We need the piece that ends each vacuum-jacketed nitrogen line at the side wall of a cryogenic probe station. It closes the vacuum space between two concentric tubes and takes the hose coupling.

Measure inward from the wall's outside face. The wall is 2 mm sheet with a 24 mm hole, and the coupling must clamp it against your part. The coupling has an M20 x 1 male thread that ends at 8.5 mm, then a plain 17.9 mm nose to 15.5 mm. The nose carries a 15.5 x 1.5 O-ring centred at 13 mm, in a groove 15.7 mm across its floor.

The inner tube ends at 17 mm; its end is 13.74 mm outside with a 13 mm bore. The jacket ends at 20 mm and is 24.44 mm outside. Both joints are permanent and leak-tight, with 1e-4 mbar between the tubes and nitrogen gas at up to 0.5 bar gauge in the inner one. Air pressure pushes the part inward with about 32 N. We need 120 a year.

Two tubes and a threaded coupling meet here on one axis, so the part is turned, from 304. That suits vacuum brazing to the tubes and stands the cold.

The jacket's seat is 24.5 mm and the inner tube's 13.8 mm, which leaves 0.06 mm on diameter for the filler. They are 5 and 3 mm deep, and their shoulders set both tubes' ends. The part goes into the furnace bare.

From the wall side come 7 mm of M20 x 1 thread, a 2 mm relief and an 18 mm seal bore. Thread and bore are cut in one holding, so the O-ring is squeezed evenly. In its groove the ring is about 18.7 mm outside and passes the thread's core of about 18.9 mm; a short taper then leads it into the bore.

The body is 30 mm across. Round the wall's 24 mm hole that leaves a ring 3 mm wide, against which the coupling clamps the sheet.

The model, in OpenSCAD:

```openscad
// Jacket head. Closes the jacket round the inner tube (the bayonet); z = 0 is the wall's outside face, and inward is -z.

$fn = 96;

SHEET = 2;
JACKET_SEAT = 24.5;
BAYONET_BORE = 13;
BAYONET_SOCKET = 13.8;
JACKET_HEAD_L = 20;  // inward from the wall's outside
BAYONET_SEAT = 17;   // inward from the wall's outside
COUPLING_THREAD = 20;
COUPLING_NOSE = 18;
COUPLING_GRIP = 9;
THREAD_RELIEF = 2;
JACKET_HEAD_D = 30;
JACKET_SOCKET_L = 5;

end = -JACKET_HEAD_L - JACKET_SOCKET_L;
seat = -COUPLING_GRIP - THREAD_RELIEF;
nose = COUPLING_NOSE / 2;
relief = COUPLING_THREAD + 0.4;

// Half section as (radius, z) points
rotate_extrude()
    polygon([
        [JACKET_HEAD_D / 2, end],
        [JACKET_HEAD_D / 2, -SHEET],
        // M20 x 1
        [COUPLING_THREAD / 2, -SHEET],
        [COUPLING_THREAD / 2, -COUPLING_GRIP],
        // thread relief
        [relief / 2, -COUPLING_GRIP],
        [relief / 2, seat],
        // with a lead-in for the O-ring
        [nose + 0.5, seat],
        [nose, seat - 1],
        [nose, 1 - BAYONET_SEAT],
        // bayonet
        [BAYONET_BORE / 2, 1 - BAYONET_SEAT],
        [BAYONET_BORE / 2, -BAYONET_SEAT],
        [BAYONET_SOCKET / 2, -BAYONET_SEAT],
        [BAYONET_SOCKET / 2, -JACKET_HEAD_L],
        // jacket
        [JACKET_SEAT / 2, -JACKET_HEAD_L],
        [JACKET_SEAT / 2, end]
    ]);
```
